- Uppermost length of a round table column; it joins the slender neck to the support under the table top.
- Datum: the neck's upper end, at height 0 on the axis. The neck is 52.8 mm across there, with a mortise 32.1 mm in diameter and 21 mm deep, to be glued.
- The support's flat underside lies at 78 mm. Three 4 mm wood screws come down from it on a 72 mm circle and reach 25 mm into this part.
- An M10 tie rod runs through on the axis and presses the joints together with 1.4 kN.
- Worst load: 150 N on the table, 308 mm off the axis, so 46 N m.
- The lower part is in view and should carry on the column's rings and curves, in black.
- 500 a year, for heated rooms.

The head has to grow from a 52.8 mm neck to a seat wide enough for screws on a 72 mm circle. Turned beech suits the shape and holds screws well.

I make the top a plain cylinder, 100 mm across. It is turned first and then gives the chuck its grip while the tenon and the rings are cut. Below it the outline sweeps in through a cove to two rings and the neck. The 2.8 mm pilot holes are 27 mm deep, and at their tips about 5 mm of wood is left to the sweep.

The tenon is 32 mm thick and 20 mm long, which leaves 0.1 mm on the diameter for glue and 1 mm at the end. It is the weakest section. If it took the whole lean alone, it would see 46,000 / 3,150 = 15 MPa, well within beech. A 1 mm chamfer leads it in. The rod passes through a 12 mm bore.

CAD program (CadQuery, mm):

```python
"""Column head. Heights are from the floor: the neck's upper end, the brief's height 0, lies at z = 449."""

import math
import cadquery as cq

TOP = 620  # playing surface above the floor
FRAME_H = 39.5
TRAY_H = 28
TRAY_GAP = 0.5  # between the table top's frame and the tray under it
LEAD_IN = 1
TENON_D = 32
TENON_H = 20
ROD_HOLE = 12
COLUMN_SCREW_CIRCLE = 72
COLUMN_SCREWS = 3
COLUMN_PILOT = 2.8
PILOT_DEPTH = 27
CROSS_T = 25
COLUMN_TOP = TOP - FRAME_H - TRAY_GAP - TRAY_H - CROSS_T
VASE_TO = 449
HEAD_OUTLINE = [(26.4, VASE_TO, 0), (29.5, 452.5, 2.5), (28.3, 456.5, -2.2), (34.2, 464.5, 6), (27.5, 473.5, -2.5),
                (28, 478, -18), (50, 504, 4), (50, COLUMN_TOP, 0)]  # above the large ring


def half_section(rows):
    """The face between an outline and its axis; the beads and coves of the rows are joined by tangents."""
    circles = [((r - rounding, z), rounding) for r, z, rounding in rows]
    at = lambda k, way: (circles[k][0][0] + circles[k][1] * math.sin(way), circles[k][0][1] - circles[k][1] * math.cos(way))
    ways = [math.atan2(b[1] - a[1], b[0] - a[0]) + math.asin((ra - rb) / math.dist(a, b)) for (a, ra), (b, rb) in zip(circles, circles[1:])]
    ways = [(way + math.pi / 2) % (2 * math.pi) - math.pi / 2 for way in ways] + [math.pi]
    section = cq.Workplane("XZ").moveTo(*at(0, ways[0]))
    for k in range(1, len(rows)):
        section = section.lineTo(*at(k, ways[k - 1]))
        if rows[k][2]:
            section = section.threePointArc(at(k, (ways[k - 1] + ways[k]) / 2), at(k, ways[k]))
    return section.lineTo(0, rows[-1][1]).lineTo(0, rows[0][1]).close()


tenon = (
    cq.Workplane("XY", origin=(0, 0, VASE_TO))
    .circle(TENON_D / 2)
    .extrude(-TENON_H)
    .faces("<Z")
    .edges()
    .chamfer(LEAD_IN)
)

head = half_section(HEAD_OUTLINE).revolve(360, (0, 0), (0, 1)).union(tenon)
head = head.faces(">Z").workplane(origin=(0, 0, COLUMN_TOP)).hole(ROD_HOLE)
head = (
    head.faces(">Z")
    .workplane(origin=(0, 0, COLUMN_TOP))
    .polarArray(COLUMN_SCREW_CIRCLE / 2, 90, 360, COLUMN_SCREWS)
    .hole(COLUMN_PILOT, PILOT_DEPTH)
)

result = head
```
